Rails for a toy gantry are built up between posts that stand 96 mm apart. This element fills the length between two posts, and the overhang at each end of a rail.

- Room: 80 mm along the rail and 16 mm across, between the 16 mm stacks at the posts.
- Height from underside to the next layer: 9.6 mm.
- On top: 2 by 10 studs, 4.8 mm across and 1.8 mm high at 8 mm pitch, which hold the plates that bridge the joints.
- Underneath: must grip the same studs, since the element also goes into other builds.
- A wheel load of up to 5 N passes along the rail above it.
- 70,000 a year. Schoolchildren press it on and pull it off throughout its life.

Depth does the work here. A wheel at mid-span bends the rail with 5 x 96 / 4 = 120 N mm. A hollow section 15.8 mm wide and 9.6 mm high, with a 1.2 mm roof and 1.52 mm walls, has about 65 mm³ of section modulus, so the stress is near 2 MPa. A 3.2 mm plate of the same width would be some 25 times less stiff.

ABS, injection moulded, gives the spring for the studs. They are gripped with 0.04 mm of interference between the side walls and nine tubes, over the lowest 2 mm only. Above that the inside is drafted, so that the deep core lets go.

The length is 79.8 mm, which leaves 0.2 mm in its 80 mm place. Inside, the walls meet the roof in a 0.75 mm radius and the tubes in 0.5 mm, to spare the corners that flex at every build.

The part in CadQuery (millimetres):

```python
"""Brick 2x10."""

import math
import cadquery as cq

PITCH = 8.0
PLAY = 0.2  # an element is this much shorter than its studs
BRICK = 9.6
STUD_D, STUD_H = 4.8, 1.8
CLUTCH = 0.04  # interference of studs, friction pins and cross sockets: 0.8 % of strain, from moulds held to 0.01
WALL = (PITCH - PLAY - STUD_D + CLUTCH) / 2
ROOF, GRIP_H, MOUTH_R = 1.2, 2.0, 0.9
RUNNING = 0.2
LEAD_IN = 0.3
DRAFT = 0.7
COVE, ROOT_COVE = 0.75, 0.5  # the radii inside, where walls of 1.5 meet their roof, and at the root of a tube


def span(studs):
    return studs * PITCH - PLAY


def clutch_post(d, top, bore):
    """A tube under an element: straight where studs grip it, drafted above."""
    grow = (top - GRIP_H) * math.tan(math.radians(2 * DRAFT))
    return (
        cq.Workplane("XZ")
        .polyline([
            (d / 2, 0), (d / 2, GRIP_H), (d / 2 + grow, top),
            (bore / 2 - grow, top), (bore / 2, GRIP_H), (bore / 2, 0),
        ])
        .close()
        .revolve(360, (0, 0, 0), (0, 1, 0))
    )


def studded(long, wide, height):
    depth = height - ROOF
    tube = PITCH * math.sqrt(2) - STUD_D + CLUTCH

    mouth = (
        cq.Sketch()
        .rect(span(long) - 2 * WALL, span(wide) - 2 * WALL)
        .vertices()
        .fillet(MOUTH_R)
        .reset()
    )
    grip = cq.Workplane("XY").placeSketch(mouth).extrude(GRIP_H)
    room = (
        cq.Workplane("XY", origin=(0, 0, GRIP_H))
        .placeSketch(mouth)
        .extrude(depth - GRIP_H, taper=DRAFT)
        .faces(">Z")
        .edges()
        .fillet(COVE)
    )

    post = clutch_post(tube, depth + 0.5, STUD_D - RUNNING).val()
    posts = (
        cq.Workplane("XY")
        .rarray(PITCH, PITCH, long - 1, wide - 1)
        .eachpoint(lambda loc: post.moved(loc))
    )

    # the roots of the tubes, inside and outside
    x, y = span(long) / 2 - PITCH / 2, span(wide) / 2 - PITCH / 2
    roots = cq.selectors.BoxSelector((-x, -y, depth - 0.1), (x, y, depth + 0.1))

    studs = (
        cq.Workplane("XY", origin=(0, 0, height))
        .rarray(PITCH, PITCH, long, wide)
        .circle(STUD_D / 2)
        .extrude(STUD_H)
    )

    return (
        cq.Workplane("XY")
        .rect(span(long), span(wide))
        .extrude(height, taper=DRAFT)
        .cut(grip)
        .cut(room)
        .union(posts)
        .edges(roots)
        .fillet(ROOT_COVE)
        .union(studs)
        .faces(">Z")
        .edges()
        .chamfer(LEAD_IN)
    )


result = studded(10, 2, BRICK)
```
